Needed: the piece that joins a robot lawn mower's blade disc to its motor shaft. Datum: shaft axis and the disc's upper face; z up.
- Shaft: 8 mm with one flat, 3 mm from the axis, below a 10 mm shoulder at z 12.
- A ball bearing's inner ring, 8 × 12.5 mm, is clamped up against the piece at z −5 by a screw in the shaft's end.
- Disc: plastic, 3 mm thick, with a 12.2 mm centre hole and three 4.5 mm holes on radius 17.6 for M4 × 8 screws from below.
- 0.55 N m at peak, 2,700 rpm; the disc must run true.
- A fixed cover lies at z 15.5. Through it the shaft's seal and its housing, 27 mm across, reach down to z 13; under it four fixed screw heads on radius 19.5 reach down to z 11.3.
- Wet grass and hose water.
- Volume: 30,000 a year.

The disc runs true only if it sits on a wide, square face, so the hub has a 44 mm flange, 5 mm thick. Below it a 12 mm pilot centres the disc with 0.1 mm all round and ends at z −5 on the bearing's inner ring, without touching its seal. Above it a 16 mm boss reaches the shaft's shoulder. One screw in the shaft's end then clamps bearing and hub together.

All the steps lie along the axis, and the D-shaped bore runs straight through. That suits pressing and sintering, which forms the key for nothing; turning would need a broach as well. Stainless powder stands the wet.

The bore is 17 mm long with 0.04 mm of play. At 0.55 N m the flat carries about 310 N on half its width, some 7 MPa on average. Only the three M4 threads are cut afterwards, through the full 5 mm of the flange.

The part in FreeCAD (millimetres):

```python
"""Cutter hub. Here z = 0 lies 7 mm under the disc's upper face."""

import math
import FreeCAD as App
import Part
from FreeCAD import Vector

DISC_SCREW_R = 17.6
CUTTER_HUB, CUTTER_SHAFT, CUTTER_FLAT = ((12, 2, 7), (44, 7, 12), (16, 12, 19)), 8, 3  # pilot, flange and boss: diameter, foot and top


def polar(r, angle):
    return r * math.cos(math.radians(angle)), r * math.sin(math.radians(angle))


def rod(d, a, b):
    return Part.makeCylinder(d / 2, abs(b - a), Vector(0, 0, min(a, b)))


def at(points, solid):
    """Copies of a round feature at those points."""
    return [solid.translated(Vector(x, y, 0)) for x, y in points]


def d_section(d, flat):
    """The section of a shaft with one flat, which looks along x."""
    r = d / 2
    half = math.sqrt(r**2 - flat**2)
    start, end = Vector(flat, half, 0), Vector(flat, -half, 0)
    arc = Part.Arc(start, Vector(-r, 0, 0), end).toShape()
    line = Part.LineSegment(end, start).toShape()
    return Part.Face(Part.Wire([arc, line]))


DISC_SCREWS = [polar(DISC_SCREW_R, a) for a in (60, 180, 300)]
CUTTER_HUB_TOP = CUTTER_HUB[-1][2]
tapped = True

pilot, flange, boss = [rod(*step) for step in CUTTER_HUB]
hub = pilot.multiFuse([flange, boss]).removeSplitter()
hub = hub.cut(d_section(CUTTER_SHAFT + 0.04, CUTTER_FLAT + 0.03).extrude(Vector(0, 0, CUTTER_HUB_TOP)))
if tapped:
    hub = hub.cut(at(DISC_SCREWS, rod(4, 0, 14)))

result = hub
Part.show(result)
```
